- Closes the wiring box of a robot's base and carries all its outside connections. 500 a year.
- Datum: the base's centre line and the table; positions are (y, z), seen from the rear.
- Box: rear face 87 mm wide, z 7 to 155; M4 threads at y ±38, z 12.5 and 149.
- Main connector at (14, 79), upright: 34.4 × 57.8 mm passes through; four M4 screws, 32 × 83 mm apart.
- 26-pole D-sub at (−24, 103), upright: its shell, 27.5 × 10.7 mm, passes through from outside; two M3 screws 33.3 mm apart.
- Two M12 air bulkheads at (−24, 72) and (−24, 47).
- Connectors are mounted from outside. Behind the panel lie loops of wire, so loose nuts there are unwelcome.
- The main plug is latched and pulled by hand.
- The main connector brings in 200 V, so a metal panel must be earthed.
- Dry workshop.

All the openings lie in one plane, so this is a flat blank of 5052 sheet, laser cut in one go, tapped in a jig and anodised.

The connector screws decide the thickness. They come from outside and should need no nuts among the wires, so the panel itself is tapped. At 4 mm it gives the M4 threads one full diameter, and the M3 ones more. That thickness also stiffens the panel against the pull on the main plug.

The outline is the box's own, 87 × 148 mm with 2 mm corners. The main cut-out is 35.5 × 60 mm, 1.1 mm wider and 2.2 mm taller than the insert. The D-sub's is 30.5 × 13 mm, D-shaped, so the shell passes from the front. The air fittings have 12.3 mm holes, and four 4.5 mm holes take the panel's own screws.

The panel has an earthing point of its own. Anodising insulates, so its screws are no sure path to the base, and a chafed 200 V core could make the panel live. An M4 thread at (−24, 30) therefore takes a ring terminal on the inside, where the face is masked 10 mm across before anodising and stays bare. Of the harness's designer I ask a 1.5 mm² lead from the main connector's earth to this point, with the terminal, a toothed washer and an M4 × 6 screw. Both its ends are on the panel, so it stays connected when the panel comes off.

The model, in CadQuery:

```python
"""Rear panel, drawn flat: x and y here are the brief's y and z, and the outside faces +z."""

import cadquery as cq


def pairs(xs, y):
    """Points on both sides of the centre line."""
    return [(x, side * y) for x in xs for side in (-1, 1)]


CLEAR = {3: 3.4, 4: 4.5, 5: 5.5, 6: 6.6, 8: 9}
BASE_Z = 155
BOX_W = 87
BOX_Z = 7
PANEL_T, PANEL_R = 4, 2
PANEL_SCREWS = [(y, z) for z in (12.5, 149) for y in (-38, 38)]
PLUG_AT = (14, 79)
PLUG_CUTOUT = (35.5, 60)
PLUG_SCREWS = pairs((-16, 16), 41.5)  # size 10B bulkhead housing, 83 x 32
DSUB_AT, DSUB_PITCH = (-24, 103), 33.3  # D-sub shell A
DSUB_CUTOUT = (30.5, 13)
PANEL_AIR, AIR_THREAD = [(-24, 72), (-24, 47)], 12
PANEL_EARTH = [(-24, 30)]  # M4; the inner face is masked 10 mm across round it, and stays bare


def d_shape(length, width):
    """A D-sub's shell or cut-out, long side along y."""
    return cq.Sketch().trapezoid(length, width, 80, angle=90).vertices().fillet(2)


PANEL_PLUG_SCREWS = [(PLUG_AT[0] + u, PLUG_AT[1] + v) for u, v in PLUG_SCREWS]
PANEL_JACK_SCREWS = [(DSUB_AT[0], DSUB_AT[1] + side * DSUB_PITCH / 2) for side in (-1, 1)]

plug_cutout = (
    cq.Workplane("XY", origin=(*PLUG_AT, 0))
    .rect(*PLUG_CUTOUT)
    .extrude(PANEL_T)
    .edges("|Z")
    .fillet(2)
)
dsub_cutout = (
    cq.Workplane("XY", origin=(*DSUB_AT, 0))
    .placeSketch(d_shape(*DSUB_CUTOUT))
    .extrude(PANEL_T)
)

result = (
    cq.Workplane("XY")
    .center(0, (BOX_Z + BASE_Z) / 2)
    .rect(BOX_W, BASE_Z - BOX_Z)
    .extrude(PANEL_T)
    .edges("|Z")
    .fillet(PANEL_R)
    .cut(plug_cutout)
    .cut(dsub_cutout)
    .faces(">Z")
    .workplane(origin=(0, 0, PANEL_T))
    .pushPoints(PANEL_AIR)
    .hole(AIR_THREAD + 0.3)
    .pushPoints(PANEL_SCREWS)
    .hole(CLEAR[4])
    .pushPoints(PANEL_PLUG_SCREWS)
    .hole(4)
    .pushPoints(PANEL_JACK_SCREWS)
    .hole(3)
    .pushPoints(PANEL_EARTH)
    .hole(4)
)
```
